The spray tank of a drone is moulded in HDPE with a 3.2 mm wall, too thin and uneven to carry a thread. This part gives its filler a mouth and a thread.
- Tank: a flat top with a round opening of 108 mm. Heights are from that face.
- Cap: internal thread 120 mm x 3 mm pitch. Inside lies a sponge ring, 121 mm outside and 102 mm inside. With the ring squeezed by hand, the cap's rim hangs 24.8 mm below the sealing face, and must not touch the tank.
- A filling lance 75 mm across goes in, and knocks the mouth.
- The joint to the tank must be tight for life against pesticide, without a seal.
- 200 a year.

A tight joint without a seal means a weld, so the neck is HDPE like the tank and is spin-welded on. At 200 a year it is turned rather than moulded.

A spigot 107.8 mm across and 3 mm long centres it in the opening and stays within the wall. The shoulder outside it, out to 120 mm, gives a weld ring of π/4 x (120² − 108²) = 2,150 mm².

The neck is 29 mm tall, so the cap's rim stops 4.2 mm above the tank. The bore is 102 mm, which leaves the lance room.

At the top, bevels inside and out leave a land only 1.5 mm wide, from 109 to 112 mm across. A hand can press so narrow a ring well into the sponge, and it lies near the middle of the sponge's width. The outer bevel also leads the cap onto the thread.

The part in FreeCAD (millimetres):

```python
"""Fill neck."""

import FreeCAD as App
import Part
from FreeCAD import Vector

GLUE_GAP = 0.2
FILLER_TOP = 349
NECK_D = 120
FILL_NECK = 378
NECK_HOLE, NECK_BORE, NECK_SPIGOT, NECK_LAND, NECK_BEVEL = 108, 102, 3, (109, 112), 3  # the gasket seals on the narrow land


def spin(profile):
    """Revolves a profile of (radius, place along the axis)."""
    points = [Vector(r, 0, a) for r, a in profile]
    section = Part.Face(Part.makePolygon(points + points[:1]))
    return section.revolve(Vector(0, 0, 0), Vector(0, 0, 1), 360)


FILL_NECK_H = FILL_NECK - FILLER_TOP


def neck_profile(height):
    spigot = (NECK_HOLE - GLUE_GAP) / 2
    return [(NECK_LAND[1] / 2, height), (NECK_D / 2, height - NECK_BEVEL), (NECK_D / 2, 0), (spigot, 0), (spigot, -NECK_SPIGOT)]


def neck_mouth(height):
    return [(NECK_LAND[0] / 2, height), (NECK_BORE / 2, height - NECK_BEVEL)]


height = FILL_NECK_H

neck = spin([*neck_mouth(height)[::-1], *neck_profile(height), (NECK_BORE / 2, -NECK_SPIGOT)])

result = neck
Part.show(result)
```
